- One of two runners that carry a 36 kg vacuum pump, standing on a bench or screwed to a frame.
- Datum: x along the runner, from the front edge of the pump's flat cast sole, which is 64 mm long.
- Sole: two M8 threads, 16 mm deep, on the runner's centreline at x = 14 and 50. They can only be reached from below.
- Beyond the sole, other castings pass 2 mm above its plane.
- Rubber pads, 30 mm across and 3 mm high, are glued underneath at x = -40 and 152.
- The frame's M8 screws stand at x = -78 and 178, with their heads above.
- Worst load: the pump is tipped, and half its weight, 180 N, rests on one end pad.
- Room: 58 mm wide, 50 mm high.
- Indoors, with occasional oil drips.
- 6,000 a year.

The runner has to reach well past a short sole, take screws from below and still leave the frame screws within reach. A stock box tube does this with only sawing and drilling. I use 38.1 × 22.2 mm mild steel with a 2 mm wall, painted, 276 mm long at the bottom.

Bending peaks at the sole's edge: 180 N × (152 - 64) mm = 16 N·m, at most 15 MPa even through the screw holes. S235 yields at 235.

For the sole's screws, 15 mm holes in the lower wall let the 13 mm heads through, and 9 mm holes in the upper wall stop them. The heads clamp one wall, so tightening can't crush the tube.

Both ends are sawn 52° off square. That takes the upper wall away above the 9 mm frame holes, so those screws bear straight on the lower wall. The flat top stays in the sole's plane and clears the castings beyond it. The hole pattern is on the centreline, so one piece serves both sides.

The pads hold the lower wall 3 mm off the frame. A fully tightened M8 pulls with some 15 kN, far more than a 2 mm wall bears across its 34 mm span, and with nothing in that gap would bend it down. So each frame screw passes through a steel spacer, 20 mm across with a 9 mm bore and 3 mm thick, between the runner and the frame. I ask the pump's designer to pack four of them loose with each pump: fixed to the runners, they would take load off the rubber on a bench.

The slanting cuts leave sharp 38° edges where hands reach for those screws, so all sawn and drilled edges are broken by 0.3 mm before painting.

The part in FreeCAD (millimetres):

```python
"""Skid."""

import math
import FreeCAD as App
import Part
from FreeCAD import Vector

INCH = 25.4
SKID_W, SKID_H, SKID_WALL = 1.5 * INCH, 7 / 8 * INCH, 2
SKID_FROM = -88
SKID_TO = 188
SKID_MITRE = 52
SKID_SCREWS = (14, 50)
FLOOR_HOLES = (-78, 178)
PZ = Vector(0, 0, 1)
NZ = Vector(0, 0, -1)


def drill(part, table):
    """Cuts a table of holes in the part being built."""
    tools = [Part.makeCylinder(d / 2, depth, place, way)
             for way, places, d, depth in table for place in places]
    return part.cut(tools)


def centred(v, w, h, r):
    """A bar along the skid, centred at height v, with its long edges rounded."""
    bar = Part.makeBox(SKID_TO - SKID_FROM, w, h, Vector(SKID_FROM, -w / 2, v - h / 2))
    return bar.makeFillet(r, [e for e in bar.Edges if e.BoundBox.XLength > 1])


# way, places, diameter, depth
SKID_HOLES = [
    # way in for the screws
    (PZ, [Vector(x, 0, 0) for x in SKID_SCREWS], 15, SKID_WALL + 1),
    # screws into the pump's sole
    (NZ, [Vector(x, 0, SKID_H) for x in SKID_SCREWS], 9, SKID_WALL + 1),
    # frame screws, each with a loose spacer of 3 under the wall
    (PZ, [Vector(x, 0, 0) for x in FLOOR_HOLES], 9, SKID_WALL + 1)]

lean = SKID_H * math.tan(math.radians(SKID_MITRE))
skid = centred(SKID_H / 2, SKID_W, SKID_H, 3)
skid = skid.cut(centred(SKID_H / 2, SKID_W - 2 * SKID_WALL, SKID_H - 2 * SKID_WALL, 3 - SKID_WALL))

side = Part.makePolygon([
    Vector(SKID_FROM, -SKID_W, 0),
    Vector(SKID_TO, -SKID_W, 0),
    Vector(SKID_TO - lean, -SKID_W, SKID_H),
    Vector(SKID_FROM + lean, -SKID_W, SKID_H),
    Vector(SKID_FROM, -SKID_W, 0)])
skid = skid.common(Part.Face(side).extrude(Vector(0, 2 * SKID_W, 0)))
skid = drill(skid, SKID_HOLES)  # all sawn and drilled edges are broken by 0.3 before painting

result = skid
Part.show(result)
```
